This half closes a small greased gearbox and carries the output shaft beside the road wheel. From the shaft's axis at the joint face, x runs to the nose and z outward: the box spans x = -26.2 to 11.3, is 22.5 mm high and has its flat side at z = 9.4, where a bracket is clamped by M3 screws at (-20.5, ±8.75). The 5.4 mm shaft presses with 9 N; its 17.3 mm gear ends at z = 8, with a 12.4 mm recess down to z = 7. A 2 mm pin at x = -11.25 can reach z = 10.3. The other half has 1.5 x 2 mm pegs at (8.4, ±8.3) and (-6.5, ±9.4), and takes 2 mm screws with 3.8 x 1.7 mm heads at (-23.2, ±5.5). Behind x = -26.3 lies a motor, 20.1 mm round and 15.1 mm over flats, with a 6.1 mm boss; its strap's 5.6 mm window ends at x = -29.8. Yearly need: 40,000.

So many bosses and seats in one thin shell call for injection moulding. ABS holds its size well. The box's walls are 1.2 mm, and its shell opens toward the joint face with 1 degree of draft.

The bearing boss, 7.8 mm across, reaches into the gear's recess to z = 7.1. That gives 2.5 mm of full bore behind the lead-in: 9 / (5.4 x 2.5) = 0.7 MPa. The pin is longer than the wall allows, so its blind socket runs on into a 4 mm boss standing 2 mm outside.

The screw heads sit at z = 7, which is 2.4 mm below the flat side, so the bracket lies flat over them. Peg holes are 2.5 mm deep, 0.5 mm more than the pegs.

A half-cradle with 1 mm walls holds the first 11 mm of the motor. On its back stands a 5.2 mm wide hook, with a 0.3 mm lip to keep the strap's bar down.

The model, in FreeCAD:

```python
"""Gearbox cover. The half next to the wheel."""

import math

import FreeCAD as App
import Part
from FreeCAD import Vector

SIDES = (-1, 1)
DRAFT, BORE_DRAFT, LEAD_IN = 1, 0.6, 0.3
PLAY = 0.2  # running fits in mouldings
SLIP = 0.1  # locating fits in mouldings
GEAR_PLAY = 0.1  # the greased bores of the gears and of the output shaft, formed by ground core pins
BOX_H, BOX_HALF, BOX_NOSE, BOX_REAR = 22.5, 9.4, 11.3, -26.2
BOX_NOSE_R, BOX_EDGE_R, BOX_WALL, BOX_FLOOR = 5, 0.6, 1.2, 1.2
ROOM_HALF = BOX_HALF - BOX_FLOOR
MOUNT_X, MOUNT_PITCH, MOUNT_HOLE, MOUNT_BOSS = -20.5, 17.5, 3.2, 5.4  # TT gearmotor mounting holes
CASE_SCREW_D = 2
CASE_SCREW_HEAD = 3.8
CASE_SCREW_X, CASE_SCREW_Y, CASE_SCREW_SEAT, CASE_SCREW_BOSS = -23.2, 5.5, 7, 4.2
HEAD_BOSS = CASE_SCREW_HEAD + PLAY + 2 * BOX_WALL  # a full wall round each sunk screw head
PEGS = [(x, side * y) for x, y in ((8.4, 8.3), (-6.5, 9.4)) for side in SIDES]
PEG_D, PEG_H, PEG_BOSS = 1.5, 2, 3.4
CRADLE_END, CRADLE_WALL, CRADLE_PLAY = -37.2, 1, 0.05
HOOK_X, HOOK_L, HOOK_W, HOOK_H = -29.8, 3, 5.2, 2
HOOK_PAD, HOOK_THROAT, HOOK_LIP, HOOK_WINDOW = 0.3, 1.3, 0.3, 1.6  # the strap's bar presses on the pad, and the lip reaches over it
COLLAR_D = 7.8
COLLAR_H = 0.5
LOCATOR_D = 4
LOCATOR_H = 2
PIN_D, PIN_L, PIN_FOOT, PIN_BOSS = 2, 18, -8.2, 4
PIN_ROOM = PIN_L + 0.6  # between the sockets' floors, for the longest pin to ISO 2338
SHAFT_D = 5.4
SHAFT_HALF = 18.4
MODULE = 0.5
END_PLAY = 0.1
CROWN_TIPS = -1.65
CROWN_PINION = (9, 0.4, CROWN_TIPS, 2.75)
FIRST_WHEEL = (36, -0.4, -1, 1)
SECOND_PINION = (12, 0.3, 4.4, 8)
WHEEL_RECESS_Z = 7
PIN_X = -MODULE * (CROWN_PINION[0] + FIRST_WHEEL[0]) / 2
PIN_SOCKET_X = PIN_X + SLIP / 2  # the teeth press the pin against its sockets' far side
MOTOR_D = 20.1
MOTOR_FLATS = 15.1
MOTOR_BOSS_D = 6.1
MOTOR_X = BOX_REAR - 0.1
STRAP_W = 10


def tan(degrees):
    return math.tan(math.radians(degrees))


def side_prism(points, width):
    """A prism across the part, from the (x, z) points of its side view."""
    corners = [Vector(x, -width / 2, z) for x, z in points]
    return Part.Face(Part.makePolygon(corners + corners[:1])).extrude(Vector(0, width, 0))


def motor_bed(diameter, points):
    """A cylinder along the motor's axis, trimmed to the (x, z) points of its side view."""
    cylinder = Part.makeCylinder(diameter / 2, -CRADLE_END, Vector(CRADLE_END - 2, 0, 0), Vector(1, 0, 0))
    return cylinder.common(side_prism(points, 2 * BOX_H))


def cored_hole(d, mouth, bottom):
    """A drafted hole along z with a lead-in at its mouth; d is its size at the bottom."""
    wide = d / 2 + (bottom - mouth) * tan(BORE_DRAFT)
    lead_in = Part.makeCone(wide + LEAD_IN / 2, wide, LEAD_IN, Vector(0, 0, mouth))
    bore = Part.makeCone(wide, d / 2, bottom - mouth - LEAD_IN, Vector(0, 0, mouth + LEAD_IN))
    return lead_in.fuse(bore)


CRADLE_D, CRADLE_FLATS = MOTOR_D + 2 * CRADLE_PLAY, MOTOR_FLATS + 2 * CRADLE_PLAY
CRADLE_TOP = CRADLE_FLATS / 2 + CRADLE_WALL
MOUNTS = [(MOUNT_X, side * MOUNT_PITCH / 2) for side in SIDES]
CASE_SCREWS = [(CASE_SCREW_X, side * CASE_SCREW_Y) for side in SIDES]


def gearbox_plan(inset, rear, z):
    nose, side, r = BOX_NOSE - inset, BOX_H / 2 - inset, BOX_NOSE_R - inset
    up = Vector(0, 0, 1)
    return Part.Wire([
        Part.makeLine(Vector(rear, -side, z), Vector(nose - r, -side, z)),
        Part.makeCircle(r, Vector(nose - r, r - side, z), up, 270, 360),
        Part.makeLine(Vector(nose, r - side, z), Vector(nose, side - r, z)),
        Part.makeCircle(r, Vector(nose - r, side - r, z), up, 0, 90),
        Part.makeLine(Vector(nose - r, side, z), Vector(rear, side, z)),
        Part.makeLine(Vector(rear, side, z), Vector(rear, -side, z)),
    ])


def drafted_box(inset, rear, height):
    shrink = height * tan(DRAFT)
    return Part.makeLoft([gearbox_plan(inset, rear, 0), gearbox_plan(inset + shrink, rear + shrink, height)], True, True)


def gearbox_half(sunk_heads=()):
    """What case and cover share: the shell with its bosses, the motor's cradle and the strap's hook. The seam lies on z = 0."""
    mount_hole = cored_hole(MOUNT_HOLE - END_PLAY, 0, BOX_HALF)

    bosses = []
    for places, d, z in (
        (MOUNTS, MOUNT_BOSS, 0),
        (CASE_SCREWS, CASE_SCREW_BOSS, 0),
        (PEGS, PEG_BOSS, 0),
        (sunk_heads, HEAD_BOSS, CASE_SCREW_SEAT - BOX_WALL),
    ):
        for x, y in places:
            bosses.append(Part.makeCone(d / 2, d / 2 + ROOM_HALF * tan(DRAFT), ROOM_HALF, Vector(x, y, z)))
    room = drafted_box(BOX_WALL, BOX_REAR + BOX_FLOOR, ROOM_HALF)
    for boss in bosses:
        room = room.cut(boss)

    cradle_front = BOX_REAR + BOX_EDGE_R
    cradle = motor_bed(CRADLE_D + 2 * CRADLE_WALL, [
        (CRADLE_END, 0), (cradle_front, 0), (cradle_front, CRADLE_TOP), (CRADLE_END + CRADLE_TOP * tan(DRAFT), CRADLE_TOP),
    ])
    seat = motor_bed(CRADLE_D, [
        (CRADLE_END - 1, 0), (BOX_REAR, 0), (MOTOR_X, CRADLE_FLATS / 2), (CRADLE_END - 1, CRADLE_FLATS / 2),
    ])

    half = drafted_box(0, BOX_REAR, BOX_HALF)
    # the edges round the top, except the rear one
    rim = [e for e in half.Edges if e.CenterOfMass.z > BOX_HALF - 0.01 and e.CenterOfMass.x > BOX_REAR + 1]
    half = half.makeFillet(BOX_EDGE_R, rim)

    # hook, with a ramp toward the motor and a lip toward the gears
    hook = side_prism([
        (HOOK_X + x, CRADLE_TOP + z)
        for x, z in ((-HOOK_L, 0), (0, 0), (0, HOOK_THROAT), (HOOK_LIP, HOOK_THROAT), (HOOK_LIP, HOOK_H), (-HOOK_LIP, HOOK_H))
    ], HOOK_W)
    pad = Part.makeBox(cradle_front - HOOK_X, STRAP_W, HOOK_PAD, Vector(HOOK_X, -STRAP_W / 2, CRADLE_TOP))
    collar = Part.makeCylinder(COLLAR_D / 2, COLLAR_H, Vector(0, 0, BOX_HALF))
    for piece in (cradle, hook, pad, collar):
        half = half.fuse(piece).removeSplitter()

    # window under the lip
    window = Part.makeBox(HOOK_WINDOW, HOOK_W, CRADLE_TOP + HOOK_PAD, Vector(HOOK_X, -HOOK_W / 2, 0))
    # centres the motor's boss
    boss_hole = Part.makeCylinder(
        MOTOR_BOSS_D / 2 + CRADLE_PLAY, 4 * BOX_FLOOR, Vector(BOX_REAR + 2 * BOX_FLOOR, 0, 0), Vector(-1, 0, 0)
    )
    mount_holes = [mount_hole.translated(Vector(x, y, 0)) for x, y in MOUNTS]
    for tool in [room, seat, window, boss_hole] + mount_holes:
        half = half.cut(tool)
    return half.removeSplitter()


cover = gearbox_half(CASE_SCREWS)
socket = cored_hole(PIN_D + SLIP, SECOND_PINION[3] + END_PLAY, PIN_FOOT + PIN_ROOM)
peg_hole = cored_hole(PEG_D + SLIP, 0, PEG_H + 0.5)
screw_hole = cored_hole(CASE_SCREW_D + PLAY, 0, CASE_SCREW_SEAT)

cover = cover.fuse(Part.makeCone(LOCATOR_D / 2, LOCATOR_D / 2 - END_PLAY, LOCATOR_H, Vector(PIN_X, 0, BOX_HALF)))
for x, d, top in ((0, COLLAR_D, WHEEL_RECESS_Z), (PIN_X, PIN_BOSS, SECOND_PINION[3])):  # bearing boss and thrust pad
    cover = cover.fuse(Part.makeCylinder(d / 2, ROOM_HALF - top - END_PLAY, Vector(x, 0, top + END_PLAY)))
cover = cover.removeSplitter()

shaft_r = (SHAFT_D + GEAR_PLAY) / 2
holes = [
    Part.makeCylinder(shaft_r, SHAFT_HALF),
    Part.makeCone(shaft_r + LEAD_IN, shaft_r, LEAD_IN, Vector(0, 0, WHEEL_RECESS_Z + END_PLAY)),
    socket.translated(Vector(PIN_SOCKET_X, 0, 0)),
]
holes += [peg_hole.translated(Vector(x, y, 0)) for x, y in PEGS]
for x, y in CASE_SCREWS:
    holes.append(screw_hole.translated(Vector(x, y, 0)))
    holes.append(Part.makeCylinder((CASE_SCREW_HEAD + PLAY) / 2, BOX_HALF, Vector(x, y, CASE_SCREW_SEAT)))
for hole in holes:
    cover = cover.cut(hole)

result = cover.removeSplitter()
Part.show(result)
```
